Paint hoses enter a robot's elbow from behind, cross a chamber full of protective air, and go on into a turning hollow shaft. We need the passage that leads them across: one per robot, 300 a year.

Everything is on one axis, measured forward from the rear cover's outer face.
- Cover: 65 mm bore from 0 to 10 mm, and four M4 threads on a 78 mm circle.
- Housing wall: 65 mm bore from 211 to 227 mm.
- Between them, keep within 70 mm across; cables pass there.
- Shaft: starts at 219 mm, 45 mm outside, 40 mm bore. A circlip 52 mm across turns at 224 to 226 mm, and a shim 53 mm across behind it to 227.

The hose bundle is 35 mm thick and twists. Chamber air, at 30 mbar, must not escape at either bore. A 45 × 52 × 4 lip seal must keep the shaft's grease out of the passage. The part goes in last, from behind.

It must go in from behind through both bores, so the body is one plain cylinder, 64.9 mm across, with an 88 mm flange for the four M4 screws. I turn it from 6061.

Each 65 mm bore gets an O-ring of 2 mm cord in a 61.8 mm groove. The room left is 1.6 mm, so the cord is squeezed by a fifth.

Inside, the hoses find a flared mouth and a 54 mm bore, which narrows over 20 mm of length to a 38 mm throat. The throat keeps the bundle away from the seal lip just ahead of it, and from the shaft's turning end: 35 mm of hoses can lie only 1.5 mm off the axis there, which leaves them 1 mm inside the shaft's 40 mm bore. In a 47 mm throat they could lie 6 mm off the axis and reach 3.5 mm outside that bore, and the shaft's end would chafe them. The throat ends at 217 mm, with its front edge rounded by 1 mm; from there to 219 mm the bore is 47 mm, to clear the shaft's end. The seal sits in a 52 mm seat from 219 to 223 mm, on the first few millimetres of the shaft.

Beyond the seal the bore opens to 54 mm, which clears the turning circlip by 1 mm and the shim by 0.5 mm all round. The nose stops 0.2 mm short of the bore's end.

CAD program (CadQuery, mm):

```python
"""Hose guide. z runs forward, and the rear cover's outer face lies at z = -197."""

import cadquery as cq

EDGE = 0.5  # chamfer on turned corners
CLEARANCE = 4.5  # for M4

COVER_END = -197
FLANGE, FLANGE_START = 88, COVER_END - 4
GUIDE_END = 29.8
GUIDE_BORE = 65
GUIDE_OUTSIDE = GUIDE_BORE - 0.1
GUIDE_SEAL, GUIDE_SEAL_Z, GUIDE_THROAT, GUIDE_TAPER = (45, 52, 4), 22, 38, (-80, -60)  # the throat is narrower than the shaft's 40 mm bore
THROAT_END, THROAT_ROUND, SHAFT_ROOM = 20, 1, 47  # it stops short of the shaft's turning end, with a round edge for the hoses
GUIDE_SEAL_END = GUIDE_SEAL_Z + GUIDE_SEAL[2]

# (diameter, z) corners of the turned profile
outside = [
    (FLANGE - 2 * EDGE, FLANGE_START),
    (FLANGE, FLANGE_START + EDGE),
    (FLANGE, COVER_END - EDGE),
    (FLANGE - 2 * EDGE, COVER_END),
    (GUIDE_OUTSIDE, COVER_END),
    (GUIDE_OUTSIDE, GUIDE_END - EDGE),
    (GUIDE_OUTSIDE - 2 * EDGE, GUIDE_END),
]
inside = [
    (62, FLANGE_START),
    (54, COVER_END + 4),
    (54, GUIDE_TAPER[0]),
    (GUIDE_THROAT, GUIDE_TAPER[1]),
    (GUIDE_THROAT, THROAT_END),
    (SHAFT_ROOM, THROAT_END),
    (SHAFT_ROOM, GUIDE_SEAL_Z),
    (GUIDE_SEAL[1], GUIDE_SEAL_Z),
    (GUIDE_SEAL[1], GUIDE_SEAL_END),
    (54, GUIDE_SEAL_END + 1),
    (54, GUIDE_END - EDGE),
    (54 + 2 * EDGE, GUIDE_END),
]

piece = (
    cq.Workplane("XZ")
    .polyline([(d / 2, z) for d, z in outside + inside[::-1]])
    .close()
    .revolve(360, (0, 0, 0), (0, 1, 0))
)

# round edge at the end of the throat
piece = (
    piece.edges("%CIRCLE")
    .filter(lambda e: abs(2 * e.radius() - GUIDE_THROAT) + abs(e.Center().z - THROAT_END) < 1e-3)
    .fillet(THROAT_ROUND)
)

# grooves around the outside
for d, z0, z1 in ((61.8, COVER_END + 4, COVER_END + 6.8), (61.8, 19, 21.8)):
    groove = cq.Workplane("XY", origin=(0, 0, z0)).circle(d / 2 + 4).circle(d / 2).extrude(z1 - z0)
    piece = piece.cut(groove)

# screw holes through the flange
holes = (
    cq.Workplane("XY", origin=(0, 0, FLANGE_START - 0.3))
    .polarArray(39, 45, 360, 4)
    .circle(CLEARANCE / 2)
    .extrude(4.8)
)

result = piece.cut(holes)
```
